- Holds two shock absorbers that stop a rotary table's swing. Each may push back with 650 N, one at a time.
- Datum: table axis at the housing's top face, y to the rear. The housing ends at y 25.
- Absorbers: M10 x 1, 46 mm long, along y at x ±44, 6 mm up, front noses at y 10. They are screwed in or out to set the swing, then locked by nuts 17.5 mm across at the rear.
- Housing: M5 threads at (±30, 13.5); 3 mm pins at (±24, 12.5), standing 2.5 mm high.
- Round the axis, a fixed ring 46 mm across.
- Moving arms come back to y 11.5 near the absorbers. Nearer the axis they come to y 9, with their undersides 4.5 mm up.
- Tooling turns 12.5 mm above the housing. If it reaches more than 50 mm from the axis, it goes on a spacer 3 mm thick, because the nuts stand 14.75 mm up.
- 600 a year.

A 650 N push 44 mm off centre tries to twist the bar round on the housing. The nearer M5 screw would have to hold 650/2 + 650 x 44/60 = 800 N by friction, and it can hold about 600 N. The two pins take the blow instead: a close hole in one foot, and in the other a slot along x, which forgives small errors of spacing but still holds against the push.

The bar is milled from 6061 flat, 101 mm long and 12 mm high, which leaves 0.5 mm under the tooling. Its 15 mm depth gives the absorbers a long thread, with 1 mm of metal above and below.

The absorbers need room in front, so the bar overhangs the housing's rear edge and reaches forward only with two feet. These are 4 mm high, below the arms, and a 48 mm round relief keeps them 1 mm from the fixed ring.

The model, in FreeCAD:

```python
"""Absorber bar."""

import FreeCAD as App
import Part
from FreeCAD import Vector

EDGE = 0.4  # broken outside edges
LEAD = 0.3  # chamfer round the top face
SMALL_LEAD = 0.2  # lead-in of small holes and pins
REAM_STOCK, REAM_ROOM = 0.1, 0.5  # a reamed hole is first drilled so much smaller and deeper
PIN_PLAY = 0.02
CLEAR_HOLE = {3: 3.4, 4: 4.3, 5: 5.5}  # clearance holes by metric screw size
MOUNT_PITCH = 60
TOP_M, TOP_PITCH_Y = 5, 27
BAR_L, BAR_H, BAR_FRONT, BAR_BACK = 101, 12, 20.5, 35.5
FOOT_L, FOOT_H, FOOT_FRONT = 71, 4, 9
RELIEF_D = 48
FOOT_R = 3
DOWEL_D = 3
DOWEL_X, DOWEL_Y = 24, 12.5
DOWEL_DEPTH, DOWEL_SLOT_L = 2.7, 3.6  # a blind hole in one foot and a slot in the other
SHOCK_X = 44
SHOCK_M = 10
SIDES = (-1, 1)
UP, DOWN = Vector(0, 0, 1), Vector(0, 0, -1)


def bored(shape, at, direction, d, depth, lead=0.0):
    """Cuts a hole from a point on a face into the shape, with a 90 degree lead-in."""
    shape = shape.cut(Part.makeCylinder(d / 2, depth, at, direction))
    if lead:
        shape = shape.cut(Part.makeCone(d / 2 + lead, d / 2, lead, at, direction))
    return shape


def reamed(shape, at, direction, d, depth):
    """Cuts a blind reamed hole from a point on a face into the shape."""
    shape = bored(shape, at, direction, d - REAM_STOCK, depth + REAM_ROOM)
    return bored(shape, at, direction, d, depth, SMALL_LEAD)


def pin_slot(length, width, depth):
    """The room of a slot along x, up from z = 0."""
    r = width / 2
    x = (length - width) / 2
    outline = Part.Wire([
        Part.LineSegment(Vector(-x, -r, 0), Vector(x, -r, 0)).toShape(),
        Part.Arc(Vector(x, -r, 0), Vector(x + r, 0, 0), Vector(x, r, 0)).toShape(),
        Part.LineSegment(Vector(x, r, 0), Vector(-x, r, 0)).toShape(),
        Part.Arc(Vector(-x, r, 0), Vector(-x - r, 0, 0), Vector(-x, -r, 0)).toShape(),
    ])
    return Part.Face(outline).extrude(Vector(0, 0, depth))


def mount_holes():
    return [(side * MOUNT_PITCH / 2, 0) for side in SIDES]


def top_holes():
    return [(x, side * TOP_PITCH_Y / 2) for x, _ in mount_holes() for side in SIDES]


def bar_holes():
    return [(x, y) for x, y in top_holes() if y > 0]


def dowel_holes():
    return [Vector(side * DOWEL_X, DOWEL_Y, 0) for side in SIDES]


def upright_edges(shape):
    """The edges halfway up the bar, each with its x and y."""
    return [(e, e.CenterOfMass.x, e.CenterOfMass.y) for e in shape.Edges
            if abs(e.CenterOfMass.z - BAR_H / 2) < 0.01]


bar = Part.makeBox(BAR_L, BAR_BACK - BAR_FRONT, BAR_H, Vector(-BAR_L / 2, BAR_FRONT, 0))
foot = Part.makeBox(FOOT_L, BAR_BACK - FOOT_FRONT, BAR_H, Vector(-FOOT_L / 2, FOOT_FRONT, 0))
bar = bar.fuse(foot).removeSplitter()
bar = bar.makeFillet(FOOT_R, [e for e, x, y in upright_edges(bar)
                              if abs(y - BAR_FRONT) < 0.01 and abs(x) < BAR_L / 2 - 1])
bar = bar.makeFillet(EDGE, [e for e, x, y in upright_edges(bar)
                            if abs(x) > BAR_L / 2 - 1 or y < FOOT_FRONT + 1])
bar = bar.cut(Part.makeCylinder(RELIEF_D / 2, BAR_H))

bar = bar.cut(Part.makeBox(BAR_L, BAR_FRONT, BAR_H, Vector(-BAR_L / 2, 0, FOOT_H))).removeSplitter()
bar = bar.makeChamfer(LEAD, [e for e in bar.Edges if e.CenterOfMass.z > BAR_H - 0.01])

corner = Vector(-FOOT_L / 2, FOOT_FRONT, FOOT_H)
broken = Part.makePolygon([corner, corner + Vector(0, 0, -EDGE), corner + Vector(0, EDGE, 0), corner])
bar = bar.cut(Part.Face(broken).extrude(Vector(FOOT_L, 0, 0)))

for x, y in bar_holes():
    bar = bored(bar, Vector(x, y, FOOT_H), DOWN, CLEAR_HOLE[TOP_M], FOOT_H)

round_hole, long_hole = dowel_holes()
bar = reamed(bar, round_hole, UP, DOWEL_D + PIN_PLAY, DOWEL_DEPTH)
dowel_slot = pin_slot(DOWEL_SLOT_L, DOWEL_D + PIN_PLAY, DOWEL_DEPTH)
bar = bar.cut(dowel_slot.translated(long_hole))
slot_mouth = [e for e in bar.Edges
              if abs(e.CenterOfMass.z) < 0.01 and e.CenterOfMass.distanceToPoint(long_hole) < DOWEL_SLOT_L]
bar = bar.makeChamfer(SMALL_LEAD, slot_mouth)

for side in SIDES:
    bar = bored(bar, Vector(side * SHOCK_X, BAR_BACK, BAR_H / 2), Vector(0, -1, 0),
                SHOCK_M, BAR_BACK - BAR_FRONT + 1, SMALL_LEAD)  # M10 x 1

result = bar.removeSplitter()
Part.show(result)
```
